The rear compartment of a robot's cross beam holds a motor and wiring and needs a removable cover over its back and top, between end caps that begin at x = ±137.7. With y = 0 at the finished back face and z = 0 at the beam's underside, the beam offers a rear lip at y = 1.5 with M3 threads at x = ±132, z = 4, and a dividing wall at y = 65 to 67.5 whose top is at z = 71.5; the motor reaches back to y = 6.4 and up to z = 70.2, and a moving rib passes along the top from y = 70 forward. A 25-way D socket sits at x = 0, z = 34, its posts 47.04 mm apart and screwed into two bars right behind the cover, which take the cable's pull. Build 400 a year for an indoor bench.

Since the bars behind the socket take the cable's pull, the cover only has to keep hands and dust out. 1.5 mm 5052-H32 is enough, and it folds well at an inside radius of 1.5 mm.

One fold makes the back and the top. The top rests on the dividing wall and ends at y = 69, which leaves 1 mm to the moving rib. Under it the motor has 1.3 mm. The length of 274.6 mm leaves 0.4 mm to each end cap.

Two screws at the foot of the back hold it, together with the socket's posts, so the top shows none. The socket's opening passes the rear of its shell, and the two post holes run into it as one slot, 3.2 mm high. The laser cuts all this in the flat blank, and no forming tool has to be paid for.

CAD program (FreeCAD, mm):

```python
"""Beam cover."""

import math
import FreeCAD as App
import Part
from FreeCAD import Vector

SIDES = (-1, 1)
CLEAR = {2: 2.4, 3: 3.4, 4: 4.5, 6: 6.6}
GAP = 0.2
SHEET, BEND_R = 1.5, 1.5
WIDTH = 325
HALF = WIDTH / 2
COLUMN_W = 25
OPENING = HALF - COLUMN_W
D25 = 47.04
D_CUT_OUT = (4.5, 11.4)
BEAM_Z = 323
BEAM_H = 73
X_AXIS_Y = 99
CHANNEL_HALF = 30
COVER_SCREW_X = 132
BEAM_SCREW_Z = 4
HEAD_PLUG_Z = 357


def rounded(radius, *corners):
    """A face in the XZ plane, from corner arcs given as (x, z, first angle, last angle)."""
    arcs = []
    for x, z, first, last in corners:
        angles = [math.radians(a) for a in (first, (first + last) / 2, last)]
        arcs.append(Part.Arc(*[Vector(x + radius * math.cos(a), 0, z + radius * math.sin(a)) for a in angles]))
    edges = []
    for arc, following in zip(arcs, arcs[1:] + arcs[:1]):
        edges.append(arc.toShape())
        edges.append(Part.LineSegment(arc.EndPoint, following.StartPoint).toShape())
    return Part.Face(Part.Wire(edges))


def d_shape(pitch, size, z):
    """A D of the connector shell whose posts stand this far apart; its flanks lean 10 degrees."""
    radius = size[1] / 2 - 1.5
    half = (pitch - size[0]) / 2 - radius
    low = half - 3 * math.tan(math.radians(10))
    return rounded(
        radius,
        (low, z - 1.5, -90, -10),
        (half, z + 1.5, -10, 90),
        (-half, z + 1.5, 90, 190),
        (-low, z - 1.5, 190, 270),
    )


def d_cut_out(pitch, z):
    """The opening that passes a D connector's rear shell, with its two post holes run in."""
    slot = rounded(3.2 / 2, (pitch / 2, z, -90, 90), (-pitch / 2, z, 90, 270))
    return [face.extrude(Vector(0, SHEET, 0)) for face in (d_shape(pitch, D_CUT_OUT, z), slot)]


def beam_skin_section(x, depth):
    """Sheet folded over the beam's top and front."""
    bend = BEND_R + SHEET
    y, z = bend, BEAM_H - bend  # centre of the bend
    c = math.sqrt(0.5)
    outer = Part.Arc(Vector(x, 0, z), Vector(x, y - bend * c, z + bend * c), Vector(x, y, BEAM_H))
    inner = Part.Arc(
        Vector(x, y, BEAM_H - SHEET), Vector(x, y - BEND_R * c, z + BEND_R * c), Vector(x, SHEET, z)
    )
    top = Part.makePolygon([
        Vector(x, y, BEAM_H),
        Vector(x, depth, BEAM_H),
        Vector(x, depth, BEAM_H - SHEET),
        Vector(x, y, BEAM_H - SHEET),
    ])
    front = Part.makePolygon([Vector(x, SHEET, z), Vector(x, SHEET, 0), Vector(x, 0, 0), Vector(x, 0, z)])
    return Part.Face(Part.Wire([outer.toShape()] + top.Edges + [inner.toShape()] + front.Edges))


section = beam_skin_section(GAP - OPENING, X_AXIS_Y - CHANNEL_HALF)
cover = section.extrude(Vector(2 * (OPENING - GAP), 0, 0))
for opening in d_cut_out(D25, HEAD_PLUG_Z - BEAM_Z):
    cover = cover.cut(opening)
for s in SIDES:
    cover = cover.cut(
        Part.makeCylinder(CLEAR[3] / 2, SHEET, Vector(s * COVER_SCREW_X, 0, BEAM_SCREW_Z), Vector(0, 1, 0))
    )

result = cover.removeSplitter()
Part.show(result)
```
